A round cable, 5.5 mm thick, runs along the top of a robot's upper link and then round its elbow to the next link. Just before the elbow it needs a guide that starts the turn; otherwise it kinks when the arm folds.

Coordinates are from the shoulder axis on the link's top face, x toward the elbow axis at x = 160.

- The cable arrives parallel to x, at y = -4, by x = 135.5.
- It should leave at x = 146.5, heading 30° toward +y.
- It must not bend on less than 20 mm (centre line), and must be free to slide lengthwise.
- The link is about 42 mm wide here and has M2.5 threads at x = 142, y = -10.5 and 12.5.
- The elbow's round end must stay free beyond x = 150.
- The cable is laid in place first and held down afterwards.
- Loads are light. One per robot, 150 a year.

Because the cable is already in place, the clip is a bridge set over it: a bar 9 x 32 mm and 8 mm high, with a channel that is open toward the link.

The channel follows an arc of 22 mm radius about x = 135.5, y = 18. It takes the cable over nearly parallel to the link and releases it at x = 146.5 with the 30° asked for. Such a curved channel could be milled from below with a ball-nosed cutter, but the clip would have to be turned over for it; it costs nothing extra in powder-printed PA12, which is also smooth enough for the cable to slide.

The channel is 6.2 mm wide and 6.1 mm high, so the cable has 0.35 mm to spare on each side and 0.6 mm above, under a roof of 1.9 mm. It needs that much: powder printing holds such a size only to about ±0.3 mm, and a channel meant to be 5.65 mm high can come out at 5.35 mm, which pinches the cable by 0.15 mm, so that it can't slide. This one, printed 0.3 mm small, still leaves the cable 0.2 mm on each side and 0.3 mm above. About 2.7 mm of plastic separates the channel from the nearer screw.

Both screws are countersunk, and the top edges have a 0.6 mm chamfer, so the cable's free loop finds nothing to catch on.

The part in build123d (millimetres):

```python
"""Bridge clip."""

from math import cos, radians, sin
from build123d import *

CLEARANCE = {2: 2.4, 2.5: 2.9, 3: 3.4}
SINK = 2.24  # ISO 10642 head, in thread diameters
CABLE_D = 5.5
CLIP_HEIGHT = 8
CHANNEL_WIDTH, CHANNEL_HEIGHT = CABLE_D + 0.7, CABLE_D + 0.6  # the cable still slides if the print comes out 0.3 small
BRIDGE_CLIP, BRIDGE_CLIP_SCREWS = ((137.5, 146.5), (-15, 17)), [(142, -10.5), (142, 12.5)]
BRIDGE_BEND, BRIDGE_BEND_R, BRIDGE_EXIT = (135.5, 18), 22, 30  # the bridge's channel curves, and starts the cable's turn round the elbow
X, Y, Z = (1, 0, 0), (0, 1, 0), (0, 0, 1)
HANGING = (Align.CENTER, Align.CENTER, Align.MAX)
CUT = Mode.SUBTRACT


def polar(r, angle, about=(0, 0)):
    return (about[0] + r * cos(radians(angle)), about[1] + r * sin(radians(angle)))


def facing(point, way):
    """The place on a face that looks along way."""
    return Plane(point, z_dir=way).location


def on_z(points, z, way=Z):
    return [facing((x, y, z), way) for x, y in points]


def boss(d, length, places, mode=Mode.ADD):
    """Cylinders that run from each place into its face."""
    with Locations(*places):
        Cylinder(d / 2, length, align=HANGING, mode=mode)


def drill(d, depth, places):
    boss(d, depth, places, CUT)


def chamfer_mouth(d, size, places):
    with Locations(*places):
        Cone(d / 2, d / 2 + size, size, align=HANGING, mode=CUT)


def countersink(m, depth, places):
    drill(CLEARANCE[m], depth, places)
    chamfer_mouth(CLEARANCE[m], (SINK * m - CLEARANCE[m]) / 2, places)


def rounded_rectangle(xs, ys, r, z=0):
    with BuildSketch(Plane.XY.offset(z)) as sketch:
        with Locations((sum(xs) / 2, sum(ys) / 2)):
            RectangleRounded(xs[1] - xs[0], ys[1] - ys[0], r)
    return sketch.sketch


def clip(extent, screws, corner):
    with BuildPart() as body:
        extrude(rounded_rectangle(*extent, corner), CLIP_HEIGHT)
        chamfer(body.faces().sort_by(Axis.Z)[-1].edges(), 0.6)
        countersink(2.5, CLIP_HEIGHT, on_z(screws, CLIP_HEIGHT))
    return body.part


with BuildPart() as body:
    add(clip(BRIDGE_CLIP, BRIDGE_CLIP_SCREWS, 4))
    with BuildSketch(Plane((*polar(BRIDGE_BEND_R, -90, BRIDGE_BEND), 0), x_dir=Y, z_dir=X)):
        SlotOverall(2 * CHANNEL_HEIGHT, CHANNEL_WIDTH, 90)
    revolve(axis=Axis((*BRIDGE_BEND, 0), Z), revolution_arc=2 * BRIDGE_EXIT, mode=CUT)

result = body.part
```
